- Gives a lip seal its running surface at the front of a robot's roll joint, and passes clamping force to the joint's bearing.
- It sits on a shaft of 89.96 mm and turns with it at up to 410 deg/s.
- Measured forward from the bearing's inner ring: the seal, 100 × 120 × 12, lies from 6 to 18. The forearm's face comes at 21, with a shim ring of about 1 mm before it.
- The inner ring has a 90 mm bore.
- Eight M8 screws pull the forearm back; at most 140 kN goes through this piece.
- Cutting dust reaches the seal from outside. A worn track must be replaceable without a new shaft.
- One per arm, 400 a year.

Dust under a seal lip cuts a groove in soft steel. If the lip ran on the shaft, that groove would cost a shaft, so it runs on a separate ring that slides off once the forearm is away.

The ring is 90 mm inside, 100 mm outside and 20 mm long. It reaches from the bearing to the shim and covers the seal's whole width with 6 mm to spare at one side and 2 mm at the other. The 1 mm outer chamfers only break the edges: they end at 98 mm, which is about the free lip's own diameter, so they can't be trusted to lead it on. The seal must be fitted over a thin tapered fitting sleeve that covers the ring's front edge, or the lip may be nicked.

It is turned from 42CrMo4 tube and hardened. Bore and track are then ground, because hardening distorts a 5 mm wall and the lip needs a true, fine surface. The bore is H6 and slides on the shaft; end clamping holds it, so no press is needed.

Even if all 140 kN went through the chamfered end faces, about 1,040 mm², the pressure would be 135 MPa, which this steel carries easily.

The part in FreeCAD (millimetres):

```python
"""Seal sleeve. Z runs forward along the roll axis; the front of the bearing's inner ring, where the sleeve begins, is at z = 278."""

import FreeCAD as App
import Part
from FreeCAD import Vector


def rims(shape, diameter):
    """The circular edges of the given diameter."""
    return [e for e in shape.Edges if isinstance(e.Curve, Part.Circle) and abs(2 * e.Curve.Radius - diameter) < 1e-4]


BARREL_FRONT = 280
ROLL_BEARING_BORE = 90
ROLL_SEAL_BORE = 100
FOREARM_ROOT = 299
ROLL_SHIM_WIDTH = 1  # peeled to suit from twice this, so that the forearm clamps the inner ring
SLEEVE_END = FOREARM_ROOT - ROLL_SHIM_WIDTH
SLEEVE_START = BARREL_FRONT - 2

start = Vector(0, 0, SLEEVE_START)
length = SLEEVE_END - SLEEVE_START
piece = Part.makeCylinder(ROLL_SEAL_BORE / 2, length, start).cut(Part.makeCylinder(ROLL_BEARING_BORE / 2, length, start))
piece = piece.makeChamfer(1, rims(piece, ROLL_SEAL_BORE))
piece = piece.makeChamfer(0.5, rims(piece, ROLL_BEARING_BORE))

result = piece
Part.show(result)
```
